Operators work a soldering robot from this panel and hit its stop button with the palm; allow 100 N. Datum: the box's lower left front corner; x right, y back, z up.

- Room: side walls' inner faces x = 1.5 and 163.5, floor z = 1.5, lid z = 198.5.
- Screws enter from both sides, M2.5 at y = 10, z = 47 and 165, and from below for the feet, M4 at x = 22.5 and 142.5, y = 16.
- Display: window 64 x 14.5 at x = 69.4, z = 157. Its board is fixed from behind, to four M2.5 bosses, 7 long, welded to the panel 75 x 31 apart about the window's centre.
- Glued keypad, 90 x 39, at x = 82.5, z = 101.5, with a flat tail behind its centre.
- Stop and start switches, 16 mm thread, at x = 136, z = 169 and 53.
- Mains rocker, 230 V, hole 19.2 x 12.9, at x = 136, z = 21.5.
- Protective earth: a ring lug on an M4 x 8 stud, welded on behind at x = 60, z = 55.
- Serial socket at x = 28, z = 20, screws 25 apart.
- 200 a year.

The panel must be stiff behind the stop button and give thread to screws from three sides. Flanges do both. It is 1.5 mm DC01, cut by laser, bent three times and tumbled; then the earth stud and the display's bosses, which the model leaves out, are welded on, and it is powder-coated. The threads are masked, and so is a patch round the stud for the lug's 8 mm washer: on paint the panel would not be earthed, and it holds a mains switch.

Each side has a flange 18 mm deep and the bottom a sole 24 mm deep. The flanges hold two pressed M2.5 nuts each, the sole two M4 nuts, so the feet's screws also clamp the panel to the floor. The upper edge ends 0.2 mm below the lid. It is the only free edge, and the stop button lies near it, so its give under 100 N is to be tested.

The display's window is 64.4 x 14.9 mm, 0.2 mm clear all round. No screw holes are cut round it, since its board is fixed from behind. The keypad needs only a slot of 28 x 4 mm for its tail, which the keypad then hides. The two switches get 16.2 mm holes, and the serial socket a window of 18 x 10 mm.

The model, in build123d:

```python
"""Box front."""

from collections import namedtuple
from build123d import *

X, Y, Z = Vector(1, 0, 0), Vector(0, 1, 0), Vector(0, 0, 1)
CUT = Mode.SUBTRACT
BUTTON = "ISO7380"
CLINCH = {2.5: (4.2, 6.3, 1.5), 3: (4.2, 6.3, 1.5), 4: (5.4, 7.9, 2)}  # hole, body, height
Screws = namedtuple("Screws", "kind d length way grip seats")
ROCKER_HOLE = (19.2, 12.9)
PANEL_THREAD = 16
SHEET = 1.5


def about(middle, size):
    return (middle - size / 2, middle + size / 2)


def inset(span, by):
    return (span[0] + by, span[1] - by)


def grid(xs, ys, zs):
    xs, ys, zs = (v if isinstance(v, (tuple, list)) else (v,) for v in (xs, ys, zs))
    return [Vector(x, y, z) for x in xs for y in ys for z in zs]


def frame(origin, along, up):
    return Plane(origin=origin, x_dir=along, z_dir=up)


def on(planes, points):
    return [plane.from_local_coords(point) for plane in planes for point in points]


BOX_W = 165
BOX_D = 292
BOX_H = 200
BOX_FLANGE = 18
BOX_SOLE = 24
BOX_SCREW_Y, BOX_SCREW_Z = inset((0, BOX_D), 10), (47, 165)
BOX_LEFT_SCREWS = Screws(BUTTON, 2.5, 6, X, SHEET, grid(0, BOX_SCREW_Y, BOX_SCREW_Z))
BOX_RIGHT_SCREWS = Screws(BUTTON, 2.5, 6, -X, SHEET, grid(BOX_W, BOX_SCREW_Y, BOX_SCREW_Z))
BOX_FEET = grid(about(BOX_W / 2, 120), inset((0, BOX_D), 16), 0)
BOX_FOOT_SCREWS = Screws(BUTTON, 4, 10, Z, 4 + SHEET, [at - Z * 4 for at in BOX_FEET])
LCD = frame((69.4, 0, 157), X, -Y)
LCD_WINDOW = (64, 14.5)
KEYPAD = frame((BOX_W / 2, 0, 101.5), X, -Y)
STOP_BUTTON, START_BUTTON, MAINS_ROCKER = (frame((136, 0, z), X, -Y) for z in (169, 53, 21.5))
SERIAL_SOCKET, DSUB_HOLES = frame((28, 0, 20), X, -Y), 25  # DE-9


def across(axis, at):
    """The sketch plane across an axis. Its coordinates are y, z across X; x, z across Y; x, y across Z."""
    return Plane.YZ.offset(at) if axis == X else Plane.XZ.offset(-at) if axis == Y else Plane.XY.offset(at)


def corners(u, v, radius=0):
    return [(u[0], v[0], radius), (u[1], v[0], radius), (u[1], v[1], radius), (u[0], v[1], radius)]


def outline(plane, points):
    """A closed sketch through the points; a third number rounds that corner."""
    with BuildSketch(plane) as sketch:
        Polygon(*[point[:2] for point in points], align=None)
        for point in points:
            if len(point) > 2 and point[2]:
                fillet(sketch.vertices().sort_by_distance((*point[:2], 0))[0], point[2])
    return sketch.sketch


def prism(axis, span, points, mode=Mode.ADD):
    extrude(outline(across(axis, span[0]), points), span[1] - span[0], dir=axis, mode=mode)


def rods(starts, way, d, length, mode=Mode.ADD):
    with Locations(*[Plane(origin=start, z_dir=way) for start in starts]):
        Cylinder(d / 2, length, align=(Align.CENTER, Align.CENTER, Align.MIN), mode=mode)


def holes(starts, way, d, depth):
    rods(starts, way, d, depth, CUT)


def folded(axis, span, line, t):
    """Sheet bent square along a line of outside corners, with an inside radius of one thickness."""
    points = [Vector(*point) for point in line]
    ways = [(b - a).normalized() for a, b in zip(points, points[1:])]
    inward = [ways[0].cross(ways[1]).cross(way) * t for way in ways]
    inner = [point + a + b for point, a, b in zip(points, [Vector(), *inward], [*inward, Vector()])]
    bent = [0, *[1] * (len(points) - 2), 0]
    prism(axis, span, [(p.X, p.Y, 2 * t * k) for p, k in zip(points, bent)] + [(p.X, p.Y, t * k) for p, k in zip(inner, bent)][::-1])


def mouths(screws):
    return [seat + screws.way * screws.grip for seat in screws.seats]


def clinch_holes(screws, t):
    holes(mouths(screws), screws.way, CLINCH[screws.d][0], t)


def window(plane, size, depth, radius=0):
    """A panel cut-out behind the face that the plane lies on."""
    extrude(outline(plane, corners(about(0, size[0]), about(0, size[1]), radius)), depth, dir=-plane.z_dir, mode=CUT)


def panel_holes(planes, depth):
    holes([plane.origin for plane in planes], -planes[0].z_dir, PANEL_THREAD + 0.2, depth)


def box_end(y, inward):
    """An end panel, with a flange on each side and a sole that the feet's screws hold."""
    x, bend = inset((0, BOX_W), SHEET), 2 * SHEET
    folded(Z, (SHEET + bend + 0.5, BOX_H - bend), [(x[0], y + inward * BOX_FLANGE), (x[0], y), (x[1], y), (x[1], y + inward * BOX_FLANGE)], SHEET)
    folded(X, inset(x, bend + 0.5), [(y, BOX_H - SHEET - 0.2), (y, SHEET), (y + inward * BOX_SOLE, SHEET)], SHEET)
    for screws in (BOX_LEFT_SCREWS, BOX_RIGHT_SCREWS, BOX_FOOT_SCREWS):
        clinch_holes(screws, SHEET)


with BuildPart() as front:
    box_end(0, 1)
    window(LCD, [size + 0.4 for size in LCD_WINDOW], SHEET)
    window(KEYPAD, (28, 4), SHEET, 1)  # for the keypad's tail
    window(MAINS_ROCKER, ROCKER_HOLE, SHEET)
    window(SERIAL_SOCKET, (18, 10), SHEET, 1)
    holes(on([SERIAL_SOCKET], grid(about(0, DSUB_HOLES), 0, 0)), Y, 3.2, SHEET)
    panel_holes([STOP_BUTTON, START_BUTTON], SHEET)

result = front.part
```
